A walking tin robot needs a shoe-shaped cover for each steel sole, 200,000 a year. With x from the robot's centre line and z from the sole's top, the sole covers x 8 to 27 and y ±19, is 0.5 mm thick with 3.1 mm corners, and has four edge notches 3 mm wide and 0.5 mm deep at y ±9.6; the leg stands on it at x 8 to 16, y ±6.6, and is already fitted, so the cover has to come in from the outer side. The other foot passes close by, so nothing may overhang the sole, the body leaves 25 mm above it, and the robot's 0.83 N may rest on whatever lies beneath; the cover must also survive damp freight and a boxed drop from 0.8 m.

The cover carries little and is mostly seen, so it is a shell of 0.25 mm DC01, drawn, then tinned and lacquered.

It stands 0.1 mm inside the sole all round, so it never overhangs. The wall starts upright and then slopes to a flat top at 10.2 mm. The slopes and the 3 mm edges suit a shallow draw and look like a shoe.

A gap 13.4 mm wide, open toward the robot's centre, lets it slide round the standing leg. It leaves 0.1 mm at each side and 0.6 mm at the leg's outer face.

Four tabs, 2.6 mm wide, run down from the skirt through the sole's notches and fold about 2 mm under it. They are spread front and back, so the robot stands evenly on them.

The part in FreeCAD (millimetres):

```python
"""Foot."""

import math
import FreeCAD as App
import Part
from FreeCAD import Vector

TIN = 0.25  # gauge of all shells
TAB_R = 0.15  # inside radius of a folded tab
LEG_X = 8
LEG_T = 0.5
SOLE_L = 38
SOLE_W = 19
FOOT_H, FOOT_R, FOOT_SKIRT, FOOT_INSET = 10.2, 3, 2, 0.1
FOOT_TOP_L, FOOT_TOP_X0, FOOT_TOP_X1 = 19, 10.4, 20.4
FOOT_TAB_Y = 9.6
FOOT_TAB_W = 2.6
FOOT_TAB_L = 2.2
FOOT_GAP_X, FOOT_GAP_L = 16.6, 13.4
FOOT_X0, FOOT_X1 = LEG_X + FOOT_INSET, LEG_X + SOLE_W - FOOT_INSET
SIDES = (1, -1)


def bent_strip(points, thickness, radius):
    """The section of a strip whose middle line runs through the points, bent square to an inside radius."""
    start, corner, end = points
    u = (start - corner).normalize()
    v = (end - corner).normalize()
    half = thickness / 2
    outer = radius + thickness
    centre = corner + (u + v) * (radius + half)
    middle = (u + v).normalize()
    a, b = start + v * half, centre - v * radius
    c, d = centre - u * radius, end + u * half
    e, f = end - u * half, centre - u * outer
    g, h = centre - v * outer, start - v * half
    return Part.Face(Part.Wire([
        Part.LineSegment(a, b).toShape(),
        Part.Arc(b, centre - middle * radius, c).toShape(),
        Part.LineSegment(c, d).toShape(),
        Part.LineSegment(d, e).toShape(),
        Part.LineSegment(e, f).toShape(),
        Part.Arc(f, centre - middle * outer, g).toShape(),
        Part.LineSegment(g, h).toShape(),
        Part.LineSegment(h, a).toShape(),
    ]))


def rounded_block(facets, radius, inset):
    """The convex body behind the facets (point, outward normal), with round edges; inset gives the inside of its sheet."""
    block = Part.makeBox(200, 200, 200, Vector(-100, -100, -100))
    for point, normal in facets:
        normal = Vector(*normal).normalize()
        block = block.cut(Part.makeCylinder(300, 300, Vector(*point) - normal * radius, normal))
    return block.Solids[0].makeOffsetShape(radius - inset, 1e-4)


def foot_form(inset):
    """The drawn form of a foot, on z = 0."""
    y, rise = SOLE_L / 2 - FOOT_INSET, FOOT_H - FOOT_SKIRT
    facets = [((0, 0, FOOT_H), (0, 0, 1)), ((0, 0, -2 * FOOT_R), (0, 0, -1))]
    for point, way, lean in (((FOOT_X0, 0), (-1, 0), FOOT_TOP_X0 - FOOT_X0), ((FOOT_X1, 0), (1, 0), FOOT_X1 - FOOT_TOP_X1),
                             ((0, y), (0, 1), y - FOOT_TOP_L / 2), ((0, -y), (0, -1), y - FOOT_TOP_L / 2)):
        facets += [((*point, 0), (*way, 0)), ((*point, FOOT_SKIRT), (*way, lean / rise))]
    form = rounded_block(facets, FOOT_R, inset)
    return form.cut(Part.makeBox(200, 200, 100, Vector(-100, -100, -100)))


folded = True

under = -LEG_T - TIN / 2
foot = foot_form(0).cut(foot_form(TIN))
foot = foot.cut(Part.makeBox(2 * FOOT_GAP_X, FOOT_GAP_L, 3 * FOOT_H,
                             Vector(-FOOT_GAP_X, -FOOT_GAP_L / 2, -1.5 * FOOT_H)))

tabs = []
for s in SIDES:
    y = s * FOOT_TAB_Y - FOOT_TAB_W / 2
    for x, way in ((FOOT_X0 + TIN / 2, 1), (FOOT_X1 - TIN / 2, -1)):
        if folded:
            section = bent_strip([Vector(x, y, 0), Vector(x, y, under), Vector(x + way * FOOT_TAB_L, y, under)], TIN, TAB_R)
            tabs.append(section.extrude(Vector(0, FOOT_TAB_W, 0)))
        else:
            length = FOOT_TAB_L - under - (2 - math.pi / 2) * (TAB_R + TIN / 2)
            tabs.append(Part.makeBox(TIN, FOOT_TAB_W, length, Vector(x - TIN / 2, y, -length)))
foot = foot.fuse(tabs).removeSplitter()

result = foot
Part.show(result)
```
